- Carries touch-sensing patches behind the wearer's back in a walking exoskeleton, and comes off with them for service.
- Datum: the wearer's midline, with x positive to the wearer's left, and heights above the floor.
- Eleven patches are bonded on, each within a 40 mm radius. Centres: x ±35.5 and ±106.5 at heights 1,309.5 and 1,432.5; x 0 and ±71 at 1,371. They are bare circuit boards at the back.
- One cable leaves backwards behind the patch at x 35.5, height 1,432.5.
- Behind it is a flat metal harness frame, 200 mm wide over most of this height. Below 1,296 it widens, to 300 mm at 1,281. Two openings on the midline, each 100 mm wide, run from height 1,271 to 1,361 and from 1,381 to 1,471; the cable goes through the upper one. The frame has M4 threads at x ±71, heights 1,276 and 1,467. The frame's own mounting screws lie underneath.
- Strap bars to keep clear of: below, x 133 to 147 up to height 1,279.5; above, from height 1,481.
- Load: the press of the wearer's back. The straps' pull goes into the frame.
- Three a year, indoors.

The patches need a flat, insulating backing that lifts off in one piece, because the frame's mounting screws are hidden behind it. ABS sheet does both. At three a year laser cutting needs no tool, and nothing has to be bent.

The outline follows the patches. The outer ones reach x 146 and heights of about 1,270 and 1,472, so the sheet is 296 mm wide and runs from 1,269 to 1,474. Its lower corners are cut back to height 1,282 beyond x 134.4, which leaves 2.5 mm over the strap bars. From there the cut slopes inwards to x 123.1 at the bottom edge. On the wearer's right this slope runs 0.1 mm outside the edge of the patch at x -106.5, height 1,309.5, and passes the strap bar's corner at 0.6 mm, so the sheet still lifts off past the bar. With the cut back to x 130, a corner of this patch would stand up to 3 mm out past the sheet, with its bare back 2 mm from the metal frame.

Four 4.5 mm holes match the frame's threads. They fall in the gaps between patches, so the screws come out with the skin in place. A 6.6 mm hole lets the cable through.

The sheet is 2 mm thick. It overhangs the frame by 48 mm at each side, bridges the frame's two openings of 100 by 90 mm, and can give a little at all of these, which does no harm under a back.

The model, in CadQuery:

```python
"""Skin carrier. Comes off with the back's skin on it, and uncovers the screws of the harness frame."""

from math import sqrt
import cadquery as cq

CLEAR = {3: 3.4, 4: 4.5, 5: 5.5, 6: 6.6, 8: 9}
PATCH_PITCH = 71
PATCH_ROW = PATCH_PITCH * sqrt(3) / 2
BACK_PATCHES = [(PATCH_PITCH * (k - (n - 1) / 2), 1371 + row * PATCH_ROW) for row, n in ((-1, 4), (0, 3), (1, 4)) for k in range(n)]
PACK_FRONT = 135
PACK_PLATE = 8
GUIDE_HEIGHT = 16
HARNESS_PLATE = 5
HARNESS_Y = PACK_FRONT - PACK_PLATE - GUIDE_HEIGHT - HARNESS_PLATE
SKIN_SHEET, SKIN_SCREWS = 2, [(s * PATCH_PITCH, z) for s in (-1, 1) for z in (1276, 1467)]
# The sloping cut runs between the strap bar's corner and the edge of the lower patch at the wearer's right, whose bare back it must cover
SKIN_OUTLINE = [(123.1, 1269), (134.4, 1282), (148, 1282), (148, 1474)]
SKIN_CORNER = 4


def both_sides(half):
    """A whole outline from the half that lies at positive u."""
    return [*half, *[(-u, v) for u, v in reversed(half)]]


sheet = (
    cq.Workplane("XZ", origin=(0, HARNESS_Y, 0))
    .polyline(both_sides(SKIN_OUTLINE))
    .close()
    .pushPoints(SKIN_SCREWS)
    .circle(CLEAR[4] / 2)
    .pushPoints(BACK_PATCHES[-2:-1])
    .circle(CLEAR[6] / 2)
    .extrude(SKIN_SHEET)
    .edges("|Y and (<X or >X)")
    .fillet(SKIN_CORNER)
)

result = sheet
```
